The shelf ties a robot's two side frames together above the battery bay and carries the motion sensor, which needs a stiff seat. Measured forward from the torso's axis and sideways from its middle, the frames' inner faces are at ±87 mm and run from -90 to 70 mm, with M4 screws coming through at -72, 0 and 42 mm; an upright plate 8 mm thick stands on the shelf from -24 to -16 mm, the sensor's two M3 screws are at 50 mm forward and ±24 mm, and two 6 mm stop pins point down at -65.3 mm and ±81.5 mm. In a fall the pack pushes each pin back with 450 N, leg and battery cables pass down behind the upright plate, the pack's top is 2 mm below the shelf, and 50 shelves are needed a year.

Screws that enter from the side need a plate thick enough to tap in its edge. In 8 mm plate, an M4 thread leaves 2 mm above and below. The side rails are 15 mm wide, which holds the 10 mm thread and its drill point.

The rest follows the loads. A 16 mm bar, centred under the upright plate, crosses from rail to rail. The sensor sits on an unbroken pad at the front. Most of the rest is cut away, and the rear is left open as a wide notch for the cables.

The stop pins are pressed into 5.98 mm holes from below. At 450 N, a 6 mm pin seated 7.5 mm deep presses the hole with 10 MPa on average, before the tilting of the pin adds to it.

The outline, openings and edge threads are all milling work, in 6061 plate. The openings' corners have radii of 6 and 10 mm to suit the cutters.

CAD program (build123d, mm):

```python
"""Torso shelf."""

import math
from build123d import *

LEFT, RIGHT = 1, -1
PITCH = {2: 0.4, 2.5: 0.45, 3: 0.5, 4: 0.7, 5: 0.8, 6: 1, 8: 1.25}
PRESS = 0.02
PELVIS_TOP = 84
SHELL = 2.5  # printed covers
TORSO_TOP, TORSO_HALF, FRAME_T = 540, 97.5, 8
FRAME_Y = TORSO_HALF - SHELL - FRAME_T  # inner face of the side frames
FRAME_BACK, FRAME_FRONT = -90, 70  # the frame inside the shells
SHELF_Z = 210
DECK_Z = TORSO_TOP - SHELL - FRAME_T
SPINE_X = -24
FOOT_OF_FRAME = [(x, PELVIS_TOP + 0.5 + FRAME_T / 2) for x in (-74, -58, 7, 36, 48)]
FRAME_SCREWS = FOOT_OF_FRAME + [(x, z + FRAME_T / 2) for z in (SHELF_Z, DECK_Z - 0.5) for x in (-72, 0, 42)] + [(SPINE_X + FRAME_T / 2, z) for z in (250, 410)]
BATTERY_BACK = -62
BATTERY_HALF = FRAME_Y - 0.5
BATTERY_Z = (PELVIS_TOP + FRAME_T, SHELF_Z - 2)
BATTERY_STOP = (6, 20)
IMU_X = 50
CUT = Mode.SUBTRACT
DOWN = (Align.CENTER, Align.CENTER, Align.MAX)
X, Y, Z = Vector(1, 0, 0), Vector(0, 1, 0), Vector(0, 0, 1)


def spot(point, out, x=None):
    """A place on a face: its z points out of the material."""
    return Plane(point, x_dir=x if x is not None else Z if abs(out.X) > 0.9 else X, z_dir=out).location


def handed(place, side):
    """The same place on the left or the right limb."""
    plane = Plane(place)
    return spot(*(Vector(v.X, side * v.Y, v.Z) for v in (plane.origin, plane.z_dir, plane.x_dir)))


def chain(arcs):
    """A face from corners (one point) and arcs (three points), joined by straight lines."""
    edges = []
    for arc, following in zip(arcs, arcs[1:] + arcs[:1]):
        if len(arc) == 3:
            edges.append(Edge.make_three_point_arc(*arc))
        if (following[0] - arc[-1]).length > 1e-6:
            edges.append(Edge.make_line(arc[-1], following[0]))
    return Face(Wire(edges))


def outline(corners):
    """A polygon of (u, v) or (u, v, corner radius)."""
    points, arcs = [Vector(c[0], c[1]) for c in corners], []
    for k, (corner, p) in enumerate(zip(corners, points)):
        if len(corner) == 2:
            arcs.append((p,))
            continue
        a, b = (points[k - 1] - p).normalized(), (points[(k + 1) % len(points)] - p).normalized()
        half = math.acos(a.dot(b)) / 2
        run, rise = corner[2] / math.tan(half), corner[2] / math.sin(half) - corner[2]
        arcs.append((p + a * run, p + (a + b).normalized() * rise, p + b * run))
    return chain(arcs)


def oblong(u0, u1, v0, v1, r=0):
    return outline([(*p, r) if r else p for p in ((u0, v0), (u1, v0), (u1, v1), (u0, v1))])


def prism(faces, axis, start, end, mode=Mode.ADD):
    """Extrudes outlines drawn in (y, z) along X, in (x, z) along Y, or in (x, y) along Z."""
    plane = Plane.YZ if axis is X else Plane.XZ if axis is Y else Plane.XY
    laid_out = [Pos(axis * min(start, end)) * (plane * f) for f in (faces if isinstance(faces, list) else [faces])]
    return extrude(laid_out, abs(end - start), dir=axis, mode=mode)


def drill(places, d, depth):
    with Locations(*places):
        Cylinder(d / 2, depth, align=DOWN, mode=CUT)


def tap(places, size, depth, through=False):
    drill(places, size, depth)
    if not through:
        drill(places, size - PITCH[size], depth + 2.5 * PITCH[size])


def sunk(places, depth):
    return [p * Pos(0, 0, -depth) for p in places]


BOTH = (LEFT, RIGHT)
FRAME_SCREW_PLACES = [spot((x, FRAME_Y + 3.5, z), Y) for x, z in FRAME_SCREWS]
IMU = spot((IMU_X, 0, SHELF_Z + FRAME_T), Z, Y)
FLOOR_STOPS, SHELF_STOPS = ([spot((BATTERY_BACK - BATTERY_STOP[0] / 2 - 0.3, side * (BATTERY_HALF - 5), z), out) for side in BOTH] for z, out in ((BATTERY_Z[0], Z), (SHELF_Z, -Z)))


def ears(at, height=3):
    return [at * Pos(way * 24, 0, height) for way in (-1, 1)]


def frame_threads(low, high):
    tap([handed(p, side) for p in sunk(FRAME_SCREW_PLACES, 3.5) if low < p.position.Z < high for side in BOTH], 4, 10)


with BuildPart() as shelf:
    prism(oblong(FRAME_BACK + 8, FRAME_FRONT, -FRAME_Y, FRAME_Y), Z, SHELF_Z, SHELF_Z + FRAME_T)
    prism([oblong(-120, -28, -72, 72, 10), oblong(-12, 30, -72, 72, 10), oblong(38, 62, 36, 70, 6), oblong(38, 62, -70, -36, 6)], Z, SHELF_Z, SHELF_Z + FRAME_T, CUT)
    tap(ears(IMU, 0), 3, FRAME_T, through=True)
    drill(SHELF_STOPS, BATTERY_STOP[0] - PRESS, FRAME_T)
    frame_threads(SHELF_Z, SHELF_Z + FRAME_T)

result = shelf.part
```
